This bracket joins a stepper motor to the worm carrier of a rotary stage. Origin: worm axis at the carrier's face; x away from the table, y toward the motor, z up; mm.
- Carrier: spigot 21.99 across, 2 high. M3 threads at x -23.2, z ±8, 6.5 deep. One M3 screw comes from the carrier at x 16, z -5 and reaches 6 in.
- Motor: NEMA 17, 42 square, pilot 22×2, four M3 threads on a 31 square, 4.5 deep, shaft 5×23.
- The worm's shaft ends at y 1. A coupling, 16 across, spans y -6 to 17; its motor-side set screw, at y 13.5, is keyed from above.
- The mounting plate lies at z -22.
- Motor and bracket must come off together, with the motor still screwed on.
- Motor 0.35 kg, torque up to 0.5 N m. 300 a year.

Motor and worm must share an axis, so one 22 mm bore takes both the carrier's spigot and the motor's pilot. It is cut straight through a block of 6061-T6.

A length of 26 mm puts the end of the motor's shaft 2 mm from the worm's and leaves 14 mm of it in the coupling. The section is 42 mm square like the motor and clears the mounting plate by 1 mm.

A flange 8.5 mm thick stands out 5 mm on the table's side for two of the carrier's screws. Flutes 2 mm deep make room for the heads, and the key reaches them past the motor's side. An M3×14 screw needs 14 mm to back out and has 14.5 between its head and the motor. The third flute, between these two, takes no screw.

The motor's screws sit in counterbores 10 mm deep, entered from the carrier's side. A window of 15 × 21 mm on top gives access to the coupling's set screw.

CAD program (CadQuery, mm):

```python
"""Motor bracket."""

from math import radians, tan
import cadquery as cq

PITCH = {3: 0.5, 4: 0.7, 17: 1, 44: 1}
CLEAR = {3: 3.4, 4: 4.5}  # clearance holes
LEAD_IN = 0.5  # chamfers at seats and spigots
POINT = 118  # drill point
BRACKET_SCREW = (16, -5)
M3_TAPPED, M3_DRILLED = 7, 9
MOTOR_S = 42
MOTOR_PITCH = 31
PILOT_D = 22
BRACKET_L, BRACKET_CORNER = 26, 3.5
FLANGE_T, FLANGE_OUT = 8.5, 5
WINDOW_W, WINDOW_L, WINDOW_Y, WINDOW_R = 15, 21, 12.5, 3
FLUTES, FLUTE_PITCH, FLUTE_R, FLUTE_DEPTH = 3, 8, 4.2, 2
FLUTE_X = FLUTE_DEPTH - FLUTE_R - MOTOR_S / 2
FLANGE_SCREWS = [(FLUTE_X, side * FLUTE_PITCH) for side in (-1, 1)]  # in the outer flutes, where a key passes the motor
M3_CBORE, MOTOR_GRIP = 6, 16  # metal under the motor screws' heads
MOTOR_SCREWS = [(i * MOTOR_PITCH / 2, k * MOTOR_PITCH / 2) for i in (-1, 1) for k in (-1, 1)]


def round_piece(*corners):
    """A round piece along Y, from (diameter, y) corners of its half section."""
    outline = cq.Workplane("XY").polyline([(d / 2, y) for d, y in corners]).close()
    return outline.revolve(360, (0, 0, 0), (0, 1, 0))


def point_length(d):
    return d / 2 / tan(radians(POINT / 2))


def tapped_hole(d, tapped, drilled):
    """Blind thread, with the tap drill's hole under it."""
    core = d - PITCH[d]
    return round_piece((0, 0), (d, 0), (d, tapped), (core, tapped), (core, drilled), (0, drilled + point_length(core)))


def bracket_block(length, out=0):
    """A length of the bracket's section, standing out by so much on the table's side."""
    return (
        cq.Workplane("XZ")
        .center(-out / 2, 0)
        .rect(MOTOR_S + out, MOTOR_S)
        .extrude(-length)
        .edges("|Y")
        .chamfer(BRACKET_CORNER)
    )


bracket = bracket_block(FLANGE_T, FLANGE_OUT).union(bracket_block(BRACKET_L))

for i in range(FLUTES):
    flute_z = (i - (FLUTES - 1) / 2) * FLUTE_PITCH
    flute = (
        cq.Workplane("XZ", origin=(0, FLANGE_T, 0))
        .moveTo(FLUTE_X, flute_z)
        .circle(FLUTE_R)
        .extrude(FLANGE_T - BRACKET_L)
    )
    bracket = bracket.cut(flute)

# One bore centres the motor's NEMA 17 pilot and the carrier's spigot
mouth = PILOT_D + 2 * LEAD_IN
bore = round_piece(
    (0, 0), (mouth, 0), (PILOT_D, LEAD_IN), (PILOT_D, BRACKET_L - LEAD_IN), (mouth, BRACKET_L), (0, BRACKET_L)
)
bracket = bracket.cut(bore)

window = (
    cq.Workplane("XY")
    .center(0, WINDOW_Y)
    .rect(WINDOW_W, WINDOW_L)
    .extrude(MOTOR_S / 2)
    .edges("|Z")
    .fillet(WINDOW_R)
)
bracket = bracket.cut(window)

bracket = (
    bracket.copyWorkplane(cq.Workplane("XZ"))
    .pushPoints(MOTOR_SCREWS)
    .cboreHole(CLEAR[3], M3_CBORE, BRACKET_L - MOTOR_GRIP)
    .pushPoints(FLANGE_SCREWS)
    .hole(CLEAR[3], FLANGE_T)
)
bracket = bracket.cut(
    tapped_hole(3, M3_TAPPED, M3_DRILLED).translate((BRACKET_SCREW[0], 0, BRACKET_SCREW[1]))
)

result = bracket
```
